A small drone's nose camera tilts from level to straight down, and this is the front half of its case. Measured in mm from the middle of the tilt axis, with z along the lens, it meets the rear half at z 0 and holds a camera module: board 12.1 x 10.3 at z 2.2, lens barrel 7 across up to a shoulder at z 9.8, then 5.4 across to z 10.8, behind a glass window 9.8 across and 0.8 thick. It turns in two 6.6 bearings in cheeks from 7.5 to 9.1 either side of the middle; on the left a servo shaft, 3.8 across with flats 3.0 apart, drives it with up to 15 mN m and must have no play, and on the right a four-core cable, 1.5 thick, leaves along the axis. The nose opening ends 6.7 above the axis. 50,000 a year, outdoors in dry weather.

Play at the servo would show as a shaking picture, so the left journal is one whole piece, 6.4 mm across. Its socket is 0.06 mm smaller than the shaft, both on the round and on the flats, and a flared mouth starts the press fit.

The right journal is only half here. The rear half closes it, so the cable is laid into the 3.8 mm bore and needs no threading.

ABS, injection moulded along the lens axis, cements well to the rear half. Only the servo's socket needs a slide.

The body is 14.6 x 12.8 mm with 1.1 mm walls. That leaves 0.2 mm to each cheek and 0.3 mm under the top of the nose opening. The lens shoulder meets a 1.2 mm web with a 5.6 mm hole. In front of it a 10 mm seat takes the window, and the outer rim stands 0.2 mm proud of the glass to keep scratches off.

CAD program (OpenSCAD, mm):

```openscad
// Camera housing.

$fn = 96;

DRAFT = 1.0;
GAP = 0.1;
CAMERA_W = 14.6;
CAMERA_H = 12.8;
CAMERA_R = 2.6;
CAMERA_FRONT = 12.0;
CAMERA_WALL = 1.1;
WINDOW_D = 9.8;
WINDOW_Z = 11.0;
LENS_SEAT_Z = 9.8;
TRUNNION_D = 6.4;
SPLINE_D = 3.8;
SPLINE_FLATS = 3.0;
CHEEK_X = [7.5, 9.1];
SPLINE_GRIP = 0.06;  // the camera is pressed onto the servo's output

FRONT_FILLET = 0.4;
end = CHEEK_X[1] + 0.3;
eps = 0.01;

// Hulls a round shape placed at the camera's four corner centres
module camera_corners() {
    hull()
        for (x = [-1, 1], y = [-1, 1])
            translate([x * (CAMERA_W / 2 - CAMERA_R), y * (CAMERA_H / 2 - CAMERA_R), 0])
                children();
}

// The drafted block, with its front edge rounded
module body() {
    fillet_z = CAMERA_FRONT - FRONT_FILLET;
    fillet_x = CAMERA_R - fillet_z * tan(DRAFT) - FRONT_FILLET / cos(DRAFT);
    camera_corners()
        rotate_extrude()
            polygon(concat(
                [[0, 0], [CAMERA_R, 0]],
                [for (i = [0:16])
                    let (a = DRAFT + (90 - DRAFT) * i / 16)
                    [fillet_x + FRONT_FILLET * cos(a), fillet_z + FRONT_FILLET * sin(a)]],
                [[0, CAMERA_FRONT]]
            ));
}

// A pocket in the camera's outline, r at its mouth z0, that narrows toward z1 by the draft
module pocket(z0, z1, draft) {
    r = CAMERA_R - CAMERA_WALL;
    h = abs(z1 - z0);
    camera_corners()
        translate([0, 0, z0])
            mirror([0, 0, z1 < z0 ? 1 : 0])
                translate([0, 0, -eps])
                    cylinder(h = h + eps, r1 = r + eps * tan(draft), r2 = r - h * tan(draft));
}

module bore(d, z0, z1) {
    translate([0, 0, z0])
        cylinder(h = z1 - z0, d = d);
}

// A round bar along x
module rod(d, x0, x1) {
    translate([x0, 0, 0])
        rotate([0, 90, 0])
            cylinder(h = x1 - x0, d = d);
}

// The servo's output along x, with two flats.
module spline_shaft(x0, x1, play = 0) {
    flats = SPLINE_FLATS + play;
    intersection() {
        rod(SPLINE_D + play, x0, x1);
        translate([x0 - 1, -5, -flats / 2])
            cube([x1 - x0 + 2, 10, flats]);
    }
}

// Half of the hollow right trunnion, on one side of the split
module cable_trunnion() {
    intersection() {
        rod(TRUNNION_D, -end, 0.6 - CAMERA_W / 2);
        translate([-20, -10, 0])
            cube([40, 20, 10]);
    }
}

difference() {
    union() {
        difference() {
            body();
            pocket(0, LENS_SEAT_Z, DRAFT);
            pocket(CAMERA_FRONT, CAMERA_FRONT - 0.4, 10);
            bore(WINDOW_D + 0.2, WINDOW_Z, CAMERA_FRONT + eps);
            bore(5.6, -eps, CAMERA_FRONT + eps);
        }
        cable_trunnion();
        // The left trunnion is whole, and grips the servo's output without play
        rod(TRUNNION_D, CAMERA_W / 2 - CAMERA_WALL + GAP, end);
    }
    rod(SPLINE_D, -12, -5);
    spline_shaft(5, 12, -SPLINE_GRIP);
    // Lead-in; its flank is at 45 degrees
    translate([end + eps, 0, 0])
        rotate([0, -90, 0])
            cylinder(h = 0.8 + eps, r1 = SPLINE_D / 2 + 0.3 + eps, r2 = SPLINE_FLATS / 2 - GAP);
}
```
